- One of two hands of propeller on a four-rotor toy drone; this one turns anticlockwise seen from above. 400,000 a year.
- Heights are from the motor's front face, in mm.
- The shaft is 0.8 across and ends at 4.5. The motor's fixed nose, 2.2 across, ends at 0.5 and must not be touched.
- Fixed parts fill the space below 1.2. The cage leaves free height up to 9 and a swept circle of 39.
- Duty: 10.7 gf of lift at 35,000 rpm in hover, 15 gf at 42,000 rpm in bursts. The motor gives 0.6 mN m steadily and 2 mN m at start.
- It must come off for repair, go back at the same height, and be told by eye from the opposite hand.
- It may strike fingers and walls, indoors.

Lift at this size needs disc area, so two blades span 36 mm of the 39 mm available. They are about 7 mm wide at most and 0.75 mm thick. Their pitch falls from 29 degrees at the axis to about 11 at the tip, since the tip moves fastest.

Polypropylene is light and bends when it hits something. Injection moulding gives the twisted blade and the small bore in one shot.

The hub is 3.4 mm across, with a 0.76 mm bore pressed on the 0.8 mm shaft. A start at 2 mN m asks 5 N of friction at the shaft's surface. The bore is 3.2 mm deep and ends on the shaft's tip, which sets the height and keeps the hub 0.8 mm off the motor's nose. A 0.4 mm vent lets the air out while pressing.

One raised pip on each blade's root marks the hand.

CAD program (build123d, mm):

```python
"""Propeller CCW. z = 0 is the hub's lower face, 1.3 above the motor's front face; HUB_Z and MOTOR_Z are heights above the ground on which the drone stands."""

import math
from build123d import *

PROP_D = 36
HUB_D, HUB_H, HUB_Z = 3.4, 4.4, 23.2
PROP_BORE = 0.76  # 0.04 under the 0.8 shaft, as the motor's maker asks
PROP_VENT = 0.4  # the bore ends at the shaft's tip, which sets the propeller's height
BLADE_Z = 2.6  # middle of the blade above the hub's lower face
BLADE_T, BLADE_EDGE_T = 0.75, 0.4
BLADE_SLOPES = (0.56, 0.18)  # rise of the chord at the axis and at the tip
BLADE_STATIONS = tuple(zip((0, PROP_D / 2 + 0.5), BLADE_SLOPES))
BLADE_HALF = 4.4
BLADE_PLAN = ((0.6, 1.5), (4, 2.3), (8, 3.1), (12, 3.5), (15.6, 3.4), (17.2, 3), (17.8, 2))  # radius, half the chord
BLADE_PIPS, PIP_D, PIP_H = (3.6, 5.3), 1, 0.3
PIPS = {1: 1, -1: 2}  # one for anticlockwise, two for clockwise
SHAFT_E = 4.5
MOTOR_Z = 21.9  # front face of the can
UP = (Align.CENTER, Align.CENTER, Align.MIN)


def blade_section(radius, slope, hand):
    """A lens across the blade; the leading edge is the high one."""
    rise = hand * slope * BLADE_HALF
    with BuildSketch(Plane.YZ.offset(radius)) as section:
        with BuildLine():
            edges = [[(side * BLADE_HALF, BLADE_Z + side * rise + up * BLADE_EDGE_T / 2) for side in (-1, 1)] for up in (1, -1)]
            for (a, b), up in zip(edges, (1, -1)):
                Bezier(a, (0, BLADE_Z + up * (BLADE_T * math.hypot(1, slope) - BLADE_EDGE_T / 2)), b)
            for a, b in zip(*edges):
                Line(a, b)
        make_face()
    return section.sketch


hand = 1

with BuildPart() as blade:
    loft([blade_section(radius, slope, hand) for radius, slope in BLADE_STATIONS], ruled=True)
    with BuildSketch():
        with BuildLine():
            edge = Spline(*[(r, -w) for r, w in BLADE_PLAN], (PROP_D / 2, 0), *reversed(BLADE_PLAN))
            Line(edge @ 1, edge @ 0)
        make_face()
    extrude(amount=2 * HUB_H, both=True, mode=Mode.INTERSECT)
    with Locations(*[(radius, 0, BLADE_Z) for radius in BLADE_PIPS[:PIPS[hand]]]):
        Cone(PIP_D / 2, PIP_D / 2 - 0.1, BLADE_T + PIP_H - 0.2, align=UP)
with BuildPart() as prop:
    Cylinder(HUB_D / 2, HUB_H, align=UP)
    fillet(prop.edges().group_by(Axis.Z)[-1], 0.9)
    with PolarLocations(0, 2):
        add(blade.part)
    Cylinder(PROP_BORE / 2, MOTOR_Z + SHAFT_E - HUB_Z, align=UP, mode=Mode.SUBTRACT)
    Cylinder(PROP_VENT / 2, HUB_H, align=UP, mode=Mode.SUBTRACT)
    Cone(PROP_BORE / 2 + 0.25, PROP_BORE / 2, 0.35, align=UP, mode=Mode.SUBTRACT)

result = prop.part
```
